Inside a vacuum capacitor, a bellows seals the moving electrode. Please design the piece that joins the bellows' lower end to the copper cup it stands in.

All heights are from the cup's floor, which is flat out to 70 mm across. A pull shaft of 27.94 mm rises from its centre. The bellows is thin copper-plated steel, 74 mm across its folds. Its plain end cuff has a 50 mm bore, starts at 1.5 mm, is 3 mm long and needs at least 2.5 mm of lap. At the end of the stroke a fixed guide tube, 48.94 by 28 mm, comes down to 5 mm above the floor and must not touch.

There is air inside the bellows and vacuum outside, sealed for life after a 450 °C bake. The piece carries 215 A rms at 2.7 MHz from bellows to cup, and takes heat from folds that may reach 250 °C. The bellows presses down on it with up to about 220 N. Yearly need: 1,000.

The bellows' wall is too thin to braze edge-on to a floor, so it needs a spigot inside its cuff. The spigot is 49.94 mm across and 3 mm high, as long as the cuff, with 0.06 mm on the diameter for filler. A 0.5 mm chamfer at its top leads the cuff on and leaves 2.5 mm of lap.

Below it, a flange 54 mm across and 1.5 mm thick sets the bellows' height. It leaves a shoulder 2 mm wide for the cuff to stand on, with room for a fillet of braze outside. Its broad underside brazes to the cup's floor and passes heat into it; the RF current crosses at its outer edge.

Height is tight. The ring is 4.5 mm high in all, so the guide stops 0.5 mm short of it. A 2 mm flange would use up that gap.

The 28 mm bore centres the ring on the pull shaft, again with 0.06 mm for filler. Oxygen-free copper suits the RF current, the vacuum and the copper cup. The ring is round throughout, so it is turned from bar.

The model, in build123d:

```python
"""Cuff ring. Lies on the cup's floor round the pull shaft; the bellows' lower cuff stands on its shoulder at z = 0."""

from build123d import *

BRAZE_GAP = 0.06
EDGE = 0.5
BELLOWS_BORE = 50
CUFF_H = 3
CUFF_RING_D, CUFF_RING_T = 54, 1.5
GUIDE_BORE = 28


def section(*steps):
    """Half section of a round piece, from steps of (bore, diameter, lower z, upper z)."""
    with BuildSketch() as half:
        for bore, d, low, high in steps:
            with Locations((bore / 2, low)):
                Rectangle((d - bore) / 2, high - low, align=Align.MIN)
    return half.sketch


def corners(sketch, *places):
    """The corners of a half section at places of (diameter, z)."""
    return [sketch.vertices().sort_by_distance((d / 2, z, 0))[0] for d, z in places]


with BuildPart() as piece:
    with BuildSketch(Plane.XZ) as half:
        add(section((GUIDE_BORE, CUFF_RING_D, -CUFF_RING_T, 0), (GUIDE_BORE, BELLOWS_BORE - BRAZE_GAP, 0, CUFF_H)))
        chamfer(corners(half, (BELLOWS_BORE, CUFF_H)), EDGE)
    revolve()

result = piece.part
```
